This cover closes the left gear case of an indoor cart and carries the drive wheel's outer bearing. 50 a year.

Datum: wheel shaft axis at the case joint; x rearward, y up, z outward. The case is open over circles of radius 54 mm at (0, 0), 36 at (−65, 0) and 37 at (−45.8, 37.9), with a 10 mm rim.

- Wheel shaft, 20 mm: 6004 bearing at z 9 to 21, then a 20 × 32 × 7 seal.
- Layshaft, at the third centre: 6000 bearing at z 0 to 8.
- Outer bearing rings must slide in.
- Chassis plate, 6.35 mm thick: inner face at z 11, a 52.6 mm slot round the shaft, and 6.6 mm holes at (±36, ±18).
- Wheel hub: from z 43.5.

The 6004 carries 1.05 kN, and 2.5 times that over sills. The case holds grease, is filled when shut, and must open for repair.

Two bearing seats must line up with the case, so the cover is milled from 6061 flat bar in two set-ups. At 50 a year a casting tool would not pay, and the seats would need milling anyway.

The plate is 11 mm thick and follows the case's three lobes. A 52 mm boss rises through the chassis slot to z 31, well short of the hub. It holds the 6004 in a 42.01 mm seat with 5 mm of wall, then a 3 mm shoulder, then the seal. The layshaft's seat is blind and leaves 2.5 mm of floor.

Two 4 mm dowels set the bearing centres, and six M4 screws with sunk heads close the joint. Two shallow notches let a lever break the gasket.

Four M6 threads take the chassis screws. They open into the grease, so those screws need sealant. A fifth M6 hole is the grease plug's. It sits in a 60 mm dish with five pockets between ribs.

The model, in CadQuery:

```python
"""Gear cover left."""

from math import acos, atan2, cos, degrees, hypot, radians, sin, sqrt
import cadquery as cq

CLEAR = {3: 3.4, 4: 4.5, 5: 5.5, 6: 6.6, 8: 9}
LEAD_IN = 0.5
GEAR_MODULE = 1
PINION_TEETH = 17
LAY_GEAR_TEETH = 68
OUTPUT_TEETH = 102
MOTOR_OFFSET = 65
FIRST_CENTRES, SECOND_CENTRES = (GEAR_MODULE * (PINION_TEETH + z) / 2 for z in (LAY_GEAR_TEETH, OUTPUT_TEETH))
LAY_X = (SECOND_CENTRES**2 - FIRST_CENTRES**2 + MOTOR_OFFSET**2) / (2 * MOTOR_OFFSET)
LAY_Y = sqrt(SECOND_CENTRES**2 - LAY_X**2)
GEAR_COVER_T = 11
BOSS_D = 52
BOSS_TOP = 31
SEAL_SEAT = (32, 7)
LOBE_ROOM, LOBE_WALL = (54, 36, 37), 10  # output, motor and layshaft lobes
MOUNT_SCREWS = [(x, y) for x in (-36, 36) for y in (-18, 18)]
DOWEL_D = 4
DOWEL_DEPTH = 7
DOWEL_PILOT = (3.8, 8)
PRY_NOTCH = (16, 1.5)
COVER_HEADS = (7.5, 4.5)
COVER_DISH = (60, 1.5)
DISH_RIBS, DISH_DEPTH = 5, 3
DISH_POCKET, DISH_POCKET_R = [(10, -5), (23, -14), (23, 14), (10, 5)], 3.5
BEARINGS = {"608": (8, 22, 7), "6000": (10, 26, 8), "6001": (12, 28, 8), "6002": (15, 32, 9), "6004": (20, 42, 12)}
MAIN_BEARING_Z = 9
PRESS = 0.02
SLIP = 0.01


def polar(r, angle, centre=(0, 0)):
    return centre[0] + r * cos(radians(angle)), centre[1] + r * sin(radians(angle))


def rod(d, z0, z1, at=((0, 0),)):
    return cq.Workplane("XY", origin=(0, 0, z0)).pushPoints(list(at)).circle(d / 2).extrude(z1 - z0)


def seat(d, mouth, depth, at=((0, 0),)):
    """Bores with a lead-in chamfer; depth is signed."""
    lead = LEAD_IN if depth > 0 else -LEAD_IN
    bore = (
        cq.Workplane("XZ")
        .polyline([
            (0, mouth),
            (d / 2 + LEAD_IN, mouth),
            (d / 2, mouth + lead),
            (d / 2, mouth + depth),
            (0, mouth + depth),
        ])
        .close()
        .revolve(360, (0, 0), (0, 1))
        .val()
    )
    return cq.Workplane("XY").pushPoints(list(at)).eachpoint(lambda loc: bore.moved(loc))


# Centres of wheel shaft, motor and layshaft.
LOBES = axle, motor, lay = [(0, 0), (-MOTOR_OFFSET, 0), (-LAY_X, LAY_Y)]


def round_lobes(spots, out=LOBE_WALL / 2):
    """Places so far out from the case's inside, given as lobe and angle from the rear."""
    return [polar(LOBE_ROOM[k] + out, a, LOBES[k]) for k, a in spots]


case_screws = round_lobes([(0, 65), (0, -5), (0, -80), (1, 245), (1, 165), (2, 115)])
case_dowels = round_lobes([(0, 30), (1, 205)])
pry_notches = round_lobes([(0, -45), (2, 140)], LOBE_WALL + PRY_NOTCH[0] / 4)


def case_outline():
    """A band round the three lobes."""
    circles = list(zip(LOBES, [r + LOBE_WALL for r in LOBE_ROOM]))
    angles = [
        degrees(atan2(b[1] - a[1], b[0] - a[0]) + acos((ra - rb) / hypot(b[0] - a[0], b[1] - a[1])))
        for (a, ra), (b, rb) in zip(circles, circles[1:] + circles[:1])
    ]
    outline = cq.Workplane("XY").moveTo(*polar(circles[0][1], angles[0], axle))
    for (centre, r), start, end in zip(circles[1:] + circles[:1], angles, angles[1:] + angles[:1]):
        middle = start - (start - end) % 360 / 2
        outline = outline.lineTo(*polar(r, start, centre)).threePointArc(
            polar(r, middle, centre), polar(r, end, centre)
        )
    return outline.close()


_, main_seat, main_width = BEARINGS["6004"]
_, lay_seat, lay_width = BEARINGS["6000"]

cover = case_outline().extrude(GEAR_COVER_T)
cover = cover.cut(rod(COVER_DISH[0], GEAR_COVER_T - COVER_DISH[1], GEAR_COVER_T, [motor]))

sector = cq.Workplane("XY").polyline(DISH_POCKET).close().extrude(DISH_DEPTH).edges("|Z").fillet(DISH_POCKET_R)
for i in range(DISH_RIBS):
    pocket = sector.rotate((0, 0, 0), (0, 0, 1), i * 360 / DISH_RIBS)
    cover = cover.cut(pocket.translate((*motor, GEAR_COVER_T - COVER_DISH[1] - DISH_DEPTH)))

cover = (
    cover.cut(rod(PRY_NOTCH[0], 0, PRY_NOTCH[1], pry_notches))
    .union(rod(BOSS_D, 0, BOSS_TOP))
    .cut(seat(main_seat + SLIP, 0, MAIN_BEARING_Z + main_width))
    .cut(rod(SEAL_SEAT[0] - 3, 0, BOSS_TOP))
    .cut(seat(SEAL_SEAT[0], BOSS_TOP, -SEAL_SEAT[1]))
    .cut(seat(lay_seat + SLIP, 0, lay_width, [lay]))
    .cut(rod(lay_seat - 6, 0, lay_width + 0.5, [lay]))
    .cut(rod(6, 0, GEAR_COVER_T, MOUNT_SCREWS + [motor]))
    .cut(rod(CLEAR[4], 0, GEAR_COVER_T, case_screws))
    .cut(rod(COVER_HEADS[0], GEAR_COVER_T - COVER_HEADS[1], GEAR_COVER_T, case_screws))
    .cut(seat(DOWEL_D + PRESS, 0, DOWEL_DEPTH, case_dowels))
    .cut(rod(DOWEL_PILOT[0], 0, DOWEL_PILOT[1], case_dowels))
)

result = cover
```
